- Closes the belt drive on one side of a robot's shoulder, and the cables on the other. Both sides have the same rim, mirrored. 600 a year.
- Datum: the flat rim, with the hinge axis at x = 0 and the motor's axis at x = 170.
- Rim outline: radius 70 round the hinge, radius 50 round the motor, joined by hollow curves of radius 60.
- Inside: pulleys up to 55 across on both axes, with the belt between them, stand up to 17 above the rim. The cables stay within the same height.
- Threads in the rim's casting: four M4, at x = -62, 21 to either side, and at x = 212, 17 to either side.
- The shoulder turns close to a neighbouring machine: at most 25 above the rim.
- Taken off for belt service; knocked in transport.

Height is the tight dimension. The drive takes 17, I leave 2.5 of air, and the wall is 2.5, so the cover is 22 high and stays inside the 25 allowed.

Its outline follows the rim and is symmetrical about the line through both axes. The same cover therefore fits either side, and 600 a year share one injection tool. ABS stands knocks and is moulded in the arm's colour.

The walls lean in by 1 mm over the first 16 and then more steeply to the crown, so the part leaves the mould. Under the crown and at the walls' knee, the inside corners are rounded by 1.5, because a sharp one would crack first. As drawn, the corners where the pillars and notches run into the walls, and where the pillars meet the notches' floors, are still sharp: they need a radius of 1 before the tool is cut.

The screws do not press on the crown. Each sits in a notch on a pillar that stands on the rim, with its head 10 above it. The clamping force goes straight down the pillar, and an M4 x 20 is long enough.

The model, in CadQuery:

```python
"""Shoulder cover."""

import math
import cadquery as cq

CLEAR = {2: 2.4, 2.5: 2.9, 3: 3.4, 4: 4.5, 5: 5.5, 6: 6.6, 8: 9, 10: 11}  # ISO 273 medium
SOCKET_HEAD = {2: (3.8, 1.5), 2.5: (4.5, 2), 3: (5.5, 2.5), 4: (7, 3), 5: (8.5, 4), 6: (10, 5), 8: (13, 6)}  # ISO 4762: head, key


def mirrored(points):
    return [*points, *[(x, -y) for x, y in points if y]]


def cone(at, d0, d1, z0, z1):
    return cq.Workplane(obj=cq.Solid.makeCone(d0 / 2, d1 / 2, z1 - z0, cq.Vector(*at, z0), cq.Vector(0, 0, 1)))


def outline(z, circles, inset=0):
    """Arcs and straights, anticlockwise round circles (x, y, r); r < 0 is a hollow turn."""

    def on(turn, angle):
        x, y, r = turn
        return x + r * math.cos(angle), y + r * math.sin(angle)

    turns = [(x, y, r - inset) for x, y, r in circles]
    normals = [
        math.atan2(yb - ya, xb - xa) - math.acos((ra - rb) / math.hypot(xb - xa, yb - ya))
        for (xa, ya, ra), (xb, yb, rb) in zip(turns, turns[1:] + turns[:1])
    ]
    path = cq.Workplane("XY", origin=(0, 0, z)).moveTo(*on(turns[0], normals[-1]))
    for k, turn in enumerate(turns):
        start, end = normals[k - 1], normals[k]
        sweep = (end - start) % math.tau if turn[2] > 0 else -((start - end) % math.tau)
        following = turns[(k + 1) % len(turns)]
        path = path.threePointArc(on(turn, start + sweep / 2), on(turn, end)).lineTo(*on(following, end))
    return path.close().val()


def lofted(levels, ruled=True):
    """A loft along the z axis, through levels (z, circles, inset)."""
    return cq.Workplane(obj=cq.Solid.makeLoft([outline(*level) for level in levels], ruled))


def between(a, b, share):
    """The level of a loft that lies this share of the way from a to b."""
    return [between(p, q, share) for p, q in zip(a, b)] if isinstance(a, (list, tuple)) else a + (b - a) * share


COVER_WALL = 2.5
COVER_FILLET = 1.5  # inside, at the walls' knee and where the crown meets the walls and the screws' notches


def round_knee(rim, knee, crown):
    """A loft through three levels that is blended at the middle one."""
    low, high = (between(knee, end, COVER_FILLET / abs(end[0] - knee[0])) for end in (rim, crown))
    blend = lofted([low, between(between(low, high, 0.5), knee, 0.5), high], ruled=False)
    return lofted([rim, low]).union(blend).union(lofted([high, crown]))


CHEEK_PLAN = [(0, 0, 70), (92, -94, -60), (170, 0, 50), (92, 94, -60)]
CHEEK_SCREWS = mirrored([(-62, 21), (212, 17)])
levels = [(0, CHEEK_PLAN, 0), (16, CHEEK_PLAN, 1), (22, [(0, 0, 65), *CHEEK_PLAN[1:]], 3)]
floor, size = 10, 4

(_, rim, _), (knee, plan, by), (top, crown, inset) = levels
notch, pillar = SOCKET_HEAD[size][0] + 1.6, CLEAR[size] + 4

cover = lofted(levels)
room = round_knee((-1, rim, COVER_WALL - 0.1), (knee - 1, plan, by + COVER_WALL), (top - COVER_WALL, crown, inset + 1.2))
for at in CHEEK_SCREWS:
    cover = cover.cut(cone(at, notch, notch + 1, floor, top + 1))
    room = room.cut(cone(at, pillar, pillar + 0.5, -2, floor))
    room = room.cut(cone(at, notch + 4, notch + 5, floor - COVER_WALL, top))

# A cover's hollow, with its upper edges rounded.
cover = cover.cut(room.faces(">Z").edges().fillet(COVER_FILLET))
for at in CHEEK_SCREWS:
    cover = cover.cut(cone(at, CLEAR[size] + 0.3, CLEAR[size], 0, floor))

result = cover
```
